Lockers in a parcel van need a floor that customers and depot staff can load, and step on.

The opening in the box frame is 3,010 mm long and 1,080 mm wide, and the frame may be 2 mm out. From its centre:

- crossbeams lie at 0, ±550 and ±1,380 mm along the van; each is a channel 60 mm wide, open at the top, with 4 mm walls;
- ledges 18 mm wide support both ends;
- a corner post stands 2 mm into each corner of the opening, both ways;
- the supports lie 18 mm below the door sill, and parcels must slide in without a step;
- eight bolts with 27 mm heads hold the box down inside the crossbeams, 450 mm either side of centre, at ±550 and ±1,380. They must stay reachable from above.

It carries 800 kg spread out, tripled on bad roads, and wet shoes. Make enough for 300 vans a year.

The longest free span is between the outer crossbeams: 1,380 − 550 − 60 = 770 mm. An even 800 kg is 2.4 kPa, which bends an 18 mm board at about 3.3 MPa, or 10 MPa tripled. Plywood takes that, comes flat, glues well and is cheap to rout. At 18 mm it also ends flush with the sill.

A floor in one piece would be 3 m long, more than a common 2,440 × 1,220 mm sheet. So I make two equal boards, 1,503 × 1,076 mm, one from each sheet. They meet over the middle crossbeam, where each edge overhangs the channel's wall by only 26 mm.

The boards are 2 mm smaller than the opening all round, for a sealing joint that takes up the frame's error. Outer corners have an 8 mm radius, which clears the corner posts by 3 mm. Four 30 mm holes in each board give a socket its way to the bolts, and are plugged afterwards. The same board, turned end for end, serves both halves. Non-slip paint seals it.

The part in build123d (millimetres):

```python
"""Floor."""

import math
from build123d import *

MID_BEARER, END_BEARER = 550, 1380
MOUNT_XS = (-END_BEARER, -MID_BEARER, MID_BEARER, END_BEARER)
MOUNT_Y = 450
FLOOR_PLUG_D = 30
BOX_X = 1545
BOX_Y = 580
WALL = 40
FLOOR_T = 18
GLUE_GAP, PANEL_R = 2, 8  # the gap round every bonded panel takes up the welded frame's tolerance, and is filled with polyurethane
ADD = Mode.ADD
CUT = Mode.SUBTRACT


def sin(degrees):
    return math.sin(math.radians(degrees))


def tan(degrees):
    return math.tan(math.radians(degrees))


def joined(arcs):
    """The face inside a round of corners (one point) and arcs (three points), with straight lines between them."""
    edges = []
    for arc, after in zip(arcs, arcs[1:] + arcs[:1]):
        if len(arc) == 3:
            edges.append(Edge.make_three_point_arc(*arc))
        if (Vector(after[0]) - Vector(arc[-1])).length > 1e-6:
            edges.append(Edge.make_line(arc[-1], after[0]))
    face = Face(Wire(edges))
    return face if face.normal_at().Z > 0 else -face


def outline(*corners):
    """A face through corners (x, y); a third number is that corner's radius."""
    points, arcs = [Vector(c[0], c[1]) for c in corners], []
    for k, (corner, p) in enumerate(zip(corners, points)):
        if len(corner) < 3 or not corner[2]:
            arcs.append([p])
            continue
        a, b = (points[k - 1] - p).normalized(), (points[(k + 1) % len(points)] - p).normalized()
        half = a.get_angle(b) / 2
        reach = corner[2] / tan(half)
        arcs.append([p + a * reach, p + (a + b).normalized() * (corner[2] / sin(half) - corner[2]), p + b * reach])
    return joined(arcs)


def disc(d, x=0, y=0):
    return Face(Wire.make_circle(d / 2, Plane((x, y, 0))))


def across(axis, at):
    """The sketch plane across an axis: (y, z) for x, (x, z) for y, (x, y) for z."""
    return {"x": Plane.YZ.offset(at), "y": Plane.XZ.offset(-at), "z": Plane.XY.offset(at)}[axis]


def slab(face, axis, a, b, mode=ADD):
    """Extrudes a sketch along an axis from a to b."""
    extrude(across(axis, a) * face, amount=b - a, dir={"x": (1, 0, 0), "y": (0, 1, 0), "z": (0, 0, 1)}[axis], mode=mode)


def rod(d, axis, a, b, *centres, mode=ADD):
    for centre in centres or [(0, 0)]:
        slab(disc(d, *centre), axis, a, b, mode)


def holes(d, axis, a, b, *centres):
    rod(d, axis, a, b, *centres, mode=CUT)


JOIST_L = 2 * (BOX_Y - WALL)


def panel(shape, t, *bores):
    """A flat layer, centred on its thickness, with round holes (diameter, x, y)."""
    with BuildPart() as layer:
        slab(shape, "z", -t / 2, t / 2)
        for d, x, y in bores:
            holes(d, "z", -t, t, (x, y))
    return layer.part


def half_filling(opening):
    """One of the two equal boards that fill an opening, less the glue gap; they meet on x = 0."""
    x, y = opening[0] / 2 - GLUE_GAP, opening[1] / 2 - GLUE_GAP
    return outline((0, -y), (x, -y, PANEL_R), (x, y, PANEL_R), (0, y))


PLAN_OPENING = (2 * (BOX_X - WALL), JOIST_L)

result = panel(half_filling(PLAN_OPENING), FLOOR_T, *[(FLOOR_PLUG_D, x, s * MOUNT_Y) for x in MOUNT_XS[2:] for s in (-1, 1)])
```
